Design the outer part of a transformer's high-voltage coil, with its voltage taps. The datum is the core leg's axis at the coil's mid-height.

- An inner layer of 36 turns, 380 mm high, is already wound. Its outline is 182 x 260 mm with 45 mm corners. The conductor runs on from it unbroken.
- Leave 10 mm for cooling air over that layer at front and rear.
- Each turn gives 4.615 V. Taps must suit 504 to 432 V in 2.5% steps, within 0.5%.
- Current at full output: 78 A at 480 V, rising to 87 A at 432 V. A short circuit pushes outward with about 0.57 MPa.
- The next coil's axis is 222 mm away; keep 8 mm between coils.
- Cable lugs stand in front of the upper half. Taps are rebolted from the front, with M10 ring terminals and spanners.
- 1,800 a year.

At 4.615 V a turn, 504 V needs 109 turns, so 73 remain for this part. They go in two layers of paper-covered aluminium wire, 9.4 x 6.5 mm. That carries 1.28 A/mm² at 480 V and 1.42 A/mm² at 432 V, and the thick wire stiffens the flat sides. The build is 14 mm and the outside 210 x 308 mm.

Taps at 109, 107, 104, 101, 99, 96 and 94 turns stay within 0.43%. Each is the wire itself, bent round a pin during winding into an 11 mm eye, 22 mm out from the face. The coil therefore holds no joint.

All seven lie between 35 and 185 mm below mid-height, clear of the lugs. They are spread over three columns 40 mm apart, so eyes in one column are at least 70 mm apart and a spanner fits. The finished coil is impregnated with varnish, which bonds the layers.

The part in FreeCAD (millimetres):

```python
"""HV outer winding. The second and third layer, with the taps. The end of the wire is the lowest loop."""

import math
import FreeCAD as App
import Part
from FreeCAD import Vector

LEG_W = 95
STACK = 130
HV_LAYERS = 3
HV_WIRE = (9.4, 6.5)
WINDING_H = 380
TUBE_PLAY, TUBE_R, TUBE_T, BARRIER_T = 1.5, 3, 2, 2
LV_PACKS, HV_PACKS = (10.5, 10.5), (7, 14)  # the build inside and outside each winding's own duct
DUCT = 10
WEDGE_T = 3
TAP_TURNS, TAP_COLUMNS = (109, 107, 104, 101, 99, 96, 94), (0, -40, 40)  # from the bottom up: 504 to 432 V in steps of 2.5%, each within 0.5%
TAP_EYE, TAP_OUT, TAP_SLIT = 11, 22, 1  # the loop takes an M10 bolt so far from the winding's face; only aramid paper parts its legs


def grown(ring, build):
    """A coil's outline (half width, reach to front and rear, corner radius) after one more build."""
    return tuple(size + build for size in ring)


def ducted(ring):
    """The outline over a row of sticks at front and rear. In the core's windows the turns lie close."""
    return ring[0], ring[1] + DUCT, ring[2]  # one arc from the last stick to the side


TUBE_IN = (LEG_W / 2 + TUBE_PLAY, STACK / 2 + WEDGE_T, TUBE_R)
TUBE_OUT = grown(TUBE_IN, TUBE_T)
LV_IN = ducted(TUBE_OUT)
LV_DUCT = grown(LV_IN, LV_PACKS[0])
LV_OUT = grown(ducted(LV_DUCT), LV_PACKS[1])
BARRIER_IN = grown(LV_OUT, DUCT)
HV_IN = grown(BARRIER_IN, BARRIER_T)
HV_DUCT = grown(HV_IN, HV_PACKS[0])
HV_OUT = grown(ducted(HV_DUCT), HV_PACKS[1])
PACKS = {"LV inner": (LV_IN, LV_DUCT), "LV outer": (ducted(LV_DUCT), LV_OUT), "HV inner": (HV_IN, HV_DUCT), "HV outer": (ducted(HV_DUCT), HV_OUT)}
HV_TURNS = TAP_TURNS[0]
TURN_ROWS = math.ceil(HV_TURNS / HV_LAYERS) + 1  # a layer climbs by one turn's width
TURN_PITCH = WINDING_H / TURN_ROWS
TAPS = [(TAP_COLUMNS[k % len(TAP_COLUMNS)], -HV_OUT[1], (HV_TURNS - turns + 0.5) * TURN_PITCH - WINDING_H / 2) for k, turns in enumerate(TAP_TURNS)]  # their roots
TAP_ROOT = 4 * HV_WIRE[1] + 3 * TAP_SLIT  # across both legs and their bends


def make_coil_block(ring, height):
    half_width, reach, radius = ring
    block = Part.makeBox(2 * half_width, 2 * reach, height, Vector(-half_width, -reach, -height / 2))
    return block.makeFillet(radius, [e for e in block.Edges if e.BoundBox.ZLength > height / 2])


def make_sleeve(inside, outside, height):
    return make_coil_block(outside, height).cut(make_coil_block(inside, height))


def make_tap_loop():
    """The wire itself, bent round a pin as its turn is wound and squeezed shut behind it, so that the lug lies on a whole ring.
    It keeps its paper but on the faces that the bolt clamps, which are filed flat. Origin: the middle of its root, on the winding's face."""
    width, thick = HV_WIRE

    # both faces of the wire bend from leg to eye about the same centre
    bend_x = TAP_SLIT / 2 + 2 * thick
    bend_y = -TAP_OUT + math.sqrt((TAP_EYE / 2 + 2 * thick) ** 2 - bend_x ** 2)
    lean = math.atan2(bend_y + TAP_OUT, bend_x)

    def eye_edges(build):
        """From the right leg round the eye to the left leg, so far out from the wire's inner face."""
        radius = 2 * thick - build
        right = [Vector(bend_x - radius * math.cos(a), bend_y - radius * math.sin(a), 0) for a in (0, lean / 2, lean)]
        left = [Vector(-p.x, p.y, 0) for p in reversed(right)]
        tip = Vector(0, -TAP_OUT - TAP_EYE / 2 - build, 0)
        return [Part.Arc(*points).toShape() for points in (right, (right[-1], tip, left[0]), left)]

    slit = TAP_SLIT / 2
    opening = Part.Wire(eye_edges(0) + Part.makePolygon([
        Vector(-slit, bend_y, 0),
        Vector(-slit, 0, 0),
        Vector(slit, 0, 0),
        Vector(slit, bend_y, 0),
    ]).Edges)

    leg = slit + thick
    root = TAP_ROOT / 2
    mid = thick * (1 - math.sqrt(0.5))  # the middle of a root bend, from its corner
    outline = Part.Wire(
        eye_edges(thick)
        + [
            Part.makeLine(Vector(-leg, bend_y, 0), Vector(-leg, -thick, 0)),
            Part.Arc(Vector(-leg, -thick, 0), Vector(-leg - mid, -mid, 0), Vector(-leg - thick, 0, 0)).toShape(),
        ]
        + Part.makePolygon([
            Vector(-leg - thick, 0, 0),
            Vector(-root, 0, 0),
            Vector(-root, thick, 0),
            Vector(root, thick, 0),
            Vector(root, 0, 0),
            Vector(leg + thick, 0, 0),
        ]).Edges
        + [
            Part.Arc(Vector(leg + thick, 0, 0), Vector(leg + mid, -mid, 0), Vector(leg, -thick, 0)).toShape(),
            Part.makeLine(Vector(leg, -thick, 0), Vector(leg, bend_y, 0)),
        ]
    )

    height = Vector(0, 0, width)
    loop = Part.Face(outline).extrude(height).cut(Part.Face(opening).extrude(height))
    return loop.translated(Vector(0, 0, -width / 2))


winding = make_sleeve(*PACKS["HV outer"], WINDING_H)
loop = make_tap_loop()
winding = winding.multiFuse([loop.translated(Vector(*tap)) for tap in TAPS]).removeSplitter()

result = winding
Part.show(result)
```
